The cylinder that raises a crane arm needs its barrel. Datum: the end where the base is welded on.
- Base: 145 mm outside, with a spigot for a 125 mm bore that enters 6 mm.
- Piston with its nut and end clearance: 65 mm long. Stroke: 341 mm.
- Gland: enters the far end by 43 mm. The first 18 mm is thread M130 × 2, then a sealed land of 125 mm down to 34 mm, then a narrower nose.
- A bought port block, shaped for a 145 mm tube, is welded outside, and its 8 mm oil way must open beside the gland's nose. The piston runs beneath this block.

Free seals measure up to 126.4 mm across. A valve can lock in 28 MPa. The outside sees mine water and grit. 40 a year.

Adding up what goes inside gives the length: 6 + 65 + 341 + 43 = 455 mm. The base and port block set 145 mm outside, so the wall is 10 mm. At 28 MPa the hoop stress at the bore is 28 × (145² + 125²) / (145² − 125²) = 190 MPa, a little over half of what S355 yields at, and S355 welds well to the base. It rusts in mine water, so the outside is painted after welding, with bore and thread masked.

The tube is turned. One end gets a 6 mm weld bevel, the other the M130 × 2 thread. Behind the thread a ramp narrows from 127.3 to 125 mm over 3.5 mm. It starts wider than the free seals, so they are squeezed in gently and not cut there.

The 8 mm oil way is drilled 416.5 mm from the base end, beside the nose. Welding the port block distorts the bore just where the piston runs, so the bore is honed after that weld, while both ends are still open.

The piston's seal crosses the oil way on its way in. Free, it stands up to 0.7 mm outside the bore, so it swells into the hole, and a sharp inner edge would cut it. That edge is therefore rounded to 1 mm, deeper than the seal can swell, and smoothed after honing, before the base is welded on.

CAD program (FreeCAD, mm):

```python
"""Lift barrel."""

import math
import FreeCAD as App
import Part
from FreeCAD import Vector

SHOULDER_PIVOT = (95, 692)
COLUMN_LENGTH = 870
COLUMN_ANGLE = 126
LIFT_CYLINDER_PIN = (84, -34)
BOOM_ANGLE = 4.4
LIFT_RANGE = (-40, 60)
LIFT_ROD_PIN = (225, 12)
bore, od = 125, 145
spigot = 6
thread = 130
gland = (18, 34, 43)
piston, nut = 34, 29
WELD_PORT = 8
PORT_ROUND = 1  # radius of the oil way's inner edge, which the piston's seal crosses on its way in; made after honing
STUB_PAST = 2
LEAD_IN = (2.3, 3.5)  # across and along: a ramp of 18 degrees behind a barrel's thread, which starts outside the free seals


def polar(r, angle, centre=(0, 0)):
    return (centre[0] + r * math.cos(math.radians(angle)), centre[1] + r * math.sin(math.radians(angle)))


def turned(point, angle, about=(0, 0)):
    start = math.degrees(math.atan2(point[1] - about[1], point[0] - about[0]))
    return polar(math.dist(point, about), angle + start, about)


def shifted(point, by):
    return (point[0] + by[0], point[1] + by[1])


def swung(pivot, base_pin, rod_pin, angles, spare=(1, 1)):
    """The stroke of the cylinder that swings rod_pin about pivot through these angles; spare: how much further it could close and open."""
    short, long = sorted(math.dist(base_pin, turned(rod_pin, a, pivot)) for a in angles)
    return round(long - short + sum(spare))


LIFT_PIVOT = polar(COLUMN_LENGTH, COLUMN_ANGLE, SHOULDER_PIVOT)
LIFT_PINS = shifted(turned(LIFT_CYLINDER_PIN, COLUMN_ANGLE), SHOULDER_PIVOT), shifted(turned(LIFT_ROD_PIN, BOOM_ANGLE), LIFT_PIVOT)
stroke = swung(LIFT_PIVOT, *LIFT_PINS, LIFT_RANGE)


def half_section(*points):
    """Half of a round piece's section, from (diameter, z) points."""
    corners = [Vector(d / 2, 0, z) for d, z in points]
    return Part.Face(Part.makePolygon(corners + corners[:1]))


stub_length = piston + nut + STUB_PAST
length = spigot + stub_length + stroke + gland[2]
port_at = length - (gland[1] + gland[2]) / 2  # the rod side's port opens beside the gland's nose
thread_end, bevel = length - gland[0] - 1, round(0.3 * (od - bore))

section = half_section((bore, 0), (od - 2 * bevel, 0), (od, bevel), (od, length), (thread, length), (thread, thread_end),
                       (bore + LEAD_IN[0], thread_end), (bore, thread_end - LEAD_IN[1]))
part = section.revolve(Vector(0, 0, 0), Vector(0, 0, 1), 360)
part = part.cut(Part.makeCylinder(WELD_PORT / 2, od, Vector(0, 0, port_at), Vector(0, 1, 0)))
port_edges = [e for e in part.Edges if abs(e.CenterOfMass.y - bore / 2) < 1]
part = part.makeFillet(PORT_ROUND, port_edges)

result = part
Part.show(result)
```
